- A hose connection for air. One sits on the side of a 15 mm round head, one on a 12 mm round head.
- Each head has a socket 5.1 mm across and 2.5 mm deep, with a 2 mm air passage in its floor. The joint is permanent and gastight.
- The hose is silicone with a 4 mm bore. It is pushed on and pulled off by hand, with about 22 N, and needs some 15 mm of grip.
- Air: up to 3 L/min at 0.3 bar. Allow a sideways tug of 20 N at the tip.
- One of the two goes through steam at 121 °C with its vessel.
- 400 a year, the same piece for both places.

Hose grip and the sideways tug set the shape. The stem is 4 mm, the hose's own bore, and ends in a barb that rises to 4.8 mm and tapers to 3.6 mm at the tip. The hose starts easily, stretches by a fifth and sits behind a sharp edge.

The root is 5 mm across and 8 mm long. 2.5 mm of it goes into the socket and is TIG welded round, so the weld stays 5.5 mm away from the hose's end. The remaining 15 mm is the grip.

A 2 mm bore runs through, matching the heads' passage. The weakest section is where the 4 mm stem leaves the root: 20 N × 15 mm on 5.9 mm³ gives 51 MPa, low for 316L even after welding. The piece is round all over, so it is turned from 6 mm bar, and 316L takes the steam.

The part in OpenSCAD (millimetres):

```openscad
// Nozzle.

$fn = 96;

NOZZLE_D = 4;
NOZZLE_L = 23;
NOZZLE_BARB = 4.8;
NOZZLE_BORE = 2;
NOZZLE_ROOT_D = 5;
NOZZLE_ROOT_L = 8;

eps = 0.01;

module rod(d, z0, z1) {
    translate([0, 0, z0])
        cylinder(d = d, h = z1 - z0);
}

module bore(d, z0, z1) {
    rod(d, z0 - eps, z1 + eps);
}

module cone(d0, d1, z0, z1) {
    translate([0, 0, z0])
        cylinder(d1 = d0, d2 = d1, h = z1 - z0);
}

difference() {
    union() {
        rod(NOZZLE_ROOT_D, 0, NOZZLE_ROOT_L);
        rod(NOZZLE_D, 0, NOZZLE_L - 5);
        cone(NOZZLE_BARB, NOZZLE_D - 0.4, NOZZLE_L - 5, NOZZLE_L);
    }
    bore(NOZZLE_BORE, 0, NOZZLE_L);
}
```
